Four of these hold the base of a motorised stage down on the floor of a vacuum chamber; 240 are needed a year. The base is an aluminium T-slot profile, 25.4 mm high, that lies on the floor. An M5 screw and T-nut sit in its side slot, 12.7 mm above the floor, and an M6 bolt with a 10 mm head enters the floor 16 mm out from the profile's side. When the stage's load hangs out to one side, a single foot may have to hold the profile down with 400 N. No air may be trapped.

The foot has to turn a pull on an upright face into a pull on a floor bolt, so it is an angle. Standard 25.4 x 25.4 x 3.175 mm aluminium angle already has both faces. It is sawn 22 mm wide and drilled in a jig, which suits 240 a year without tooling.

The upright leg has a 5.5 mm hole at 12.7 mm and is as high as the profile. The floor leg has a 6.6 mm hole at 16 mm. The M5 head reaches 8.2 mm out and the M6 head starts at 11 mm, so both can be turned.

The floor leg bends at the edge of the bolt's head: 400 N x 11 mm/(22 x 3.175²/6) = 119 MPa, under half the yield of 6061-T6. Both holes go right through, so they hold no air.

The model, in build123d:

```python
"""Foot."""

from build123d import *

CLEAR = {2: 2.4, 2.5: 2.9, 3: 3.4, 4: 4.5, 5: 5.5}
PROFILE_H = 25.4
FOOT_LEG = 25.4
FOOT_W = 22
ANGLE_T = 3.175
FOOT_HOLE = 6.6
FOOT_HOLE_AT = 16
DOWN = (Align.CENTER, Align.CENTER, Align.MAX)


def cut(d, deep):
    """A flat-bottomed hole at each current location, into the face."""
    Cylinder(d / 2, deep, align=DOWN, mode=Mode.SUBTRACT)


def slab(x, y, z, mode=Mode.ADD):
    """A box between three pairs of coordinates."""
    with Locations((sum(x) / 2, sum(y) / 2, sum(z) / 2)):
        Box(abs(x[1] - x[0]), abs(y[1] - y[0]), abs(z[1] - z[0]), mode=mode)


def both(size):
    return (-size / 2, size / 2)


def facing(way, points):
    """Places on a face, with z along its outward normal."""
    return [Location(Plane(origin=p, z_dir=way)) for p in points]


def top(z, points):
    return facing((0, 0, 1), [(x, y, z) for x, y in points])


def flank(way, y, points):
    return facing((0, way, 0), [(x, y, z) for x, z in points])


with BuildPart() as foot:
    slab(both(FOOT_W), (0, FOOT_LEG), (0, ANGLE_T))
    slab(both(FOOT_W), (0, ANGLE_T), (0, FOOT_LEG))
    with Locations(*top(ANGLE_T, [(0, FOOT_HOLE_AT)])):  # for the chamber's M6 bolt
        cut(FOOT_HOLE, ANGLE_T)
    with Locations(*flank(1, ANGLE_T, [(0, PROFILE_H / 2)])):
        cut(CLEAR[5], ANGLE_T)

result = foot.part
```
